Please design the wheel that takes the first reduction, 5:1, from a servo's motor. Heights z are from the case seam, in millimetres.

The motor's pinion has 10 teeth, module 0.3, 20 degree pressure angle, profile shift +0.5, teeth thinned by 0.015. It stands 9 mm from the wheel's axis and spans z -1.6 to 0.5. Moulded centres may come out 0.07 too close, and the mesh must still turn.

The wheel drives a hardened steel pinion on its own axis: 10 teeth, module 0.3, shift +0.4, turned down to 3.2 across between z -0.95 and 0.15. The two stay together for good.

A floor lies at z -1.2, with a boss 6.4 across round the axis up to z -1.0, and another wheel turns overhead from z 0.4. Expect 3,600 rpm running free and 0.033 N m at stall, in grease. Quantity: 100,000 a year.

Five to one on a 10-tooth pinion means 50 teeth. The pinion's shift of +0.5 is answered with -0.5, which keeps the centres at 9 mm. Thinning the teeth by 0.05 mm makes 0.065 mm of backlash with the pinion's share. Centres 0.07 mm too close use up 2 x 0.07 x tan 20° = 0.051 mm of it.

The load is small: 0.033 N m / 7.5 mm = 4.4 N. On a face 1 mm wide that is 15 MPa before the form factor. Aluminium 7075-T6 carries this easily, and it keeps a fast wheel light. It is turned from bar and hobbed.

One millimetre of thickness leaves 0.35 mm to the floor, 0.15 mm to the boss and 0.25 mm to the wheel above.

The hole is broached to the pinion's own tooth shape, 0.04 mm tight across the tips. The press holds the wheel in place, while ten tooth flanks carry the torque at about 7 MPa.

The part in CadQuery (millimetres):

```python
"""First wheel."""

import math
import cadquery as cq

FIRST_WHEEL = (0.3, 50, -0.5, 0.05)
FIRST_PINION = (0.3, 10, 0.4, 0.015)
PRESSURE_ANGLE = 20
TOPPING = 0.15  # modules off the diameter of pinions under 12 teeth, to leave a land at the tip
FIRST_WHEEL_Z = (-0.85, 0.15)
FIRST_STUB = 3.2
PRESS = 0.04


def tip_d(gear):
    module, count, shift, _ = gear
    return module * (count + 2 + 2 * shift - (TOPPING if count < 12 else 0))


def root_d(gear):
    module, count, shift, _ = gear
    return module * (count - 2.5 + 2 * shift)


def teeth(gear, outside=None):
    """A spur gear's section with a tooth on +x; outside cuts the teeth short. Each flank is one arc through three points of its involute"""
    module, count, shift, backlash = gear
    alpha = math.radians(PRESSURE_ANGLE)
    base, root, tip = module * count / 2 * math.cos(alpha), root_d(gear) / 2, (outside or tip_d(gear)) / 2
    involute = lambda a: math.tan(a) - a
    at_base = (math.pi / 2 + 2 * shift * math.tan(alpha) - backlash / module) / count + involute(alpha)
    half = lambda r: at_base - involute(math.acos(min(base / r, 1)))
    polar = lambda r, a: (r * math.cos(a), r * math.sin(a))
    start, pitch = max(base, root), 2 * math.pi / count
    middle = (start + tip) / 2
    section = cq.Workplane("XY").moveTo(*polar(root, -half(root)))
    for a in (k * pitch for k in range(count)):
        if start > root:
            section = section.lineTo(*polar(start, a - at_base))
        section = (
            section
            .threePointArc(polar(middle, a - half(middle)), polar(tip, a - half(tip)))
            .threePointArc(polar(tip, a), polar(tip, a + half(tip)))
            .threePointArc(polar(middle, a + half(middle)), polar(start, a + half(start)))
        )
        if start > root:
            section = section.lineTo(*polar(root, a + at_base))
        section = section.threePointArc(polar(root, a + pitch / 2), polar(root, a + pitch - half(root)))
    return section.close()


def stub_hole(gear, stub_d):
    """The toothed hole of a wheel, tight on its pinion's stub."""
    return teeth(gear, stub_d - PRESS)


gear = FIRST_WHEEL
span = FIRST_WHEEL_Z
hole = stub_hole(FIRST_PINION, FIRST_STUB)

wheel = (
    teeth(gear)
    .extrude(span[1] - span[0])
    .cut(hole.extrude(span[1] - span[0]))
    .translate((0, 0, span[0]))
)

result = wheel
```
